Two round ports in an underwater vehicle's tube each need a cover that holds a valve or plug and keeps out 1.0 MPa of sea water. From the tube's axis, the cover's flat seat lies at 70.7 mm and is 40.3 mm across, with a 20.5 mm hole that continues inward to 62 mm and eight holes on a 29 mm circle for M3 screws that seal under their own 6 mm heads; the hull's crown over the port is at 73.5 mm. The valve has an M10 x 1 stem 12 mm long, a head 16 mm across and 2.5 mm high that should not stand above that crown, and a 10 x 1.5 mm O-ring. Make 60 a year.

Outside pressure does the sealing here. Over a 34 mm O-ring it presses the cover down with 0.9 kN, and the screws only hold it ashore. The ring lies outside the screw circle, in a groove 1.15 mm deep in the underside. Any leak through a screw hole would bypass it, which is why the self-sealing screws are needed; their holes are 3.2 mm.

The disc is 40 mm across and 2.3 mm thick, so its top lies 0.5 mm below the hull's crown. That is too thin for the valve's thread. A 20 mm hub therefore reaches in through the port hole to 62 mm and gives 7.8 mm of M10 thread. The valve's head sinks 2 mm into a 16.4 mm spot face and ends level with the crown, with its O-ring in a recess below.

The sealing face and hub are turned together from 6061-T6, so they are square to each other. Groove, holes and valve seat are milled, and the piece is hard anodised against salt water.

CAD program (build123d, mm):

```python
"""Port cover."""

from math import cos, hypot, radians, sin
from build123d import *

def stepped(steps, end, edge=0.4, inside=False, ends=(True, True)):
    """Profile of a stepped shaft or bore from (start, diameter) pairs, with its open corners chamfered."""
    way, points = -1 if inside else 1, []
    for i, (start, d) in enumerate(steps):
        stop = steps[i + 1][0] if i + 1 < len(steps) else end
        first = min(edge, way * (d - steps[i - 1][1]) / 4) if i else edge * ends[0]
        last = min(edge, way * (d - steps[i + 1][1]) / 4) if i + 1 < len(steps) else edge * ends[1]
        points += [(start, d / 2 - way * first), (start - first, d / 2)] if first > 0 else [(start, d / 2)]
        points += [(stop + last, d / 2), (stop, d / 2 - way * last)] if last > 0 else [(stop, d / 2)]
    return points


def backward(profile):
    """The same profile from its other end."""
    arcs = [(), *((-p[2],) if len(p) > 2 else () for p in profile[:0:-1])]
    return [(*p[:2], *arc) for p, arc in zip(profile[::-1], arcs)]


def circle_of(d, count, first=0):
    return [(d / 2 * cos(radians(first + 360 * i / count)), d / 2 * sin(radians(first + 360 * i / count))) for i in range(count)]


OVER = Rot(180, 0, 0)
DOWN = (Align.CENTER, Align.CENTER, Align.MAX)
PORT_CORD, PORT_SEAT_DEPTH, PORT_SEAT_EXTRA = 1.5, 1.15, 3.9  # O-ring under a screwed-in head
THIN_GROOVE = 2  # width of a face groove for the same cord
PORT_D, PORT_TOP, PORT_SCREWS = 40, 73, circle_of(29, 8)
PORT_FLOOR = 70.7
PORT_RING = (34, PORT_CORD)
PORT_HUB = 20
BOSS_BOTTOM = 62
SEALED_HOLE = 3.2
VALVE_HEAD = (16, 2.5)
VALVE_SEAT = 71
VALVE_THREAD = (10, 1)


def sketch_of(points, plane=Plane.XY):
    """A closed sketch of lines and arcs."""
    with BuildSketch(plane) as sketch:
        with BuildLine():
            for a, b in zip(points, [*points[1:], points[0][:2]]):
                if len(b) > 2:
                    RadiusArc(a[:2], b[:2], -b[2])
                elif hypot(b[0] - a[0], b[1] - a[1]) > 1e-6:
                    Line(a[:2], b)
        make_face()
    return sketch.sketch


def turned(outside, inside=None, axis=Axis.X, grooves=()):
    """Revolves what lies between two profiles, and cuts grooves (middle, width, root radius) in its outside."""
    plane = Plane.XY if axis == Axis.X else Plane.ZX
    revolve(sketch_of(outside + backward(inside or [(outside[0][0], 0), (outside[-1][0], 0)]), plane), axis)
    for middle, width, root in grooves:
        a, b = middle - width / 2, middle + width / 2
        revolve(sketch_of([(a, root), (b, root), (b, root + 3), (a, root + 3)], plane), axis, mode=Mode.SUBTRACT)


def spots(points, z=0, on=Pos()):
    return [on * Pos(x, y, z) for x, y in points]


def drilled(places, d, depth, above=0):
    """Holes down the z of each place; with above, a counterbore or spot face over it."""
    with Locations(*[place * Pos(0, 0, above) for place in places]):
        Cylinder(d / 2, depth + above, align=DOWN, mode=Mode.SUBTRACT)


def sealed_port(places, thread, spot, depth):
    """A through thread under a spot face, with a seat for the O-ring."""
    if spot:
        drilled(places, spot, 0, above=12)
    drilled(places, thread + PORT_SEAT_EXTRA, PORT_SEAT_DEPTH)
    drilled(places, thread, depth)


def thin_groove(place, ring):
    """A face groove for an O-ring, which the sea presses against its inner wall."""
    with BuildSketch(Plane(place)) as groove:
        Circle(ring[0] / 2 + THIN_GROOVE)
        Circle(ring[0] / 2, mode=Mode.SUBTRACT)
    extrude(groove.sketch, amount=-PORT_SEAT_DEPTH, mode=Mode.SUBTRACT)


with BuildPart() as cover:
    turned(stepped([(PORT_TOP, PORT_D), (PORT_FLOOR, PORT_HUB)], BOSS_BOTTOM, 0), axis=Axis.Z)
    thin_groove(Pos(0, 0, PORT_FLOOR) * OVER, PORT_RING)
    drilled(spots(PORT_SCREWS, PORT_TOP), SEALED_HOLE, PORT_TOP - PORT_FLOOR)
    sealed_port([Pos(0, 0, VALVE_SEAT)], VALVE_THREAD[0], VALVE_HEAD[0] + 0.4, VALVE_SEAT - BOSS_BOTTOM)

result = cover.part
```
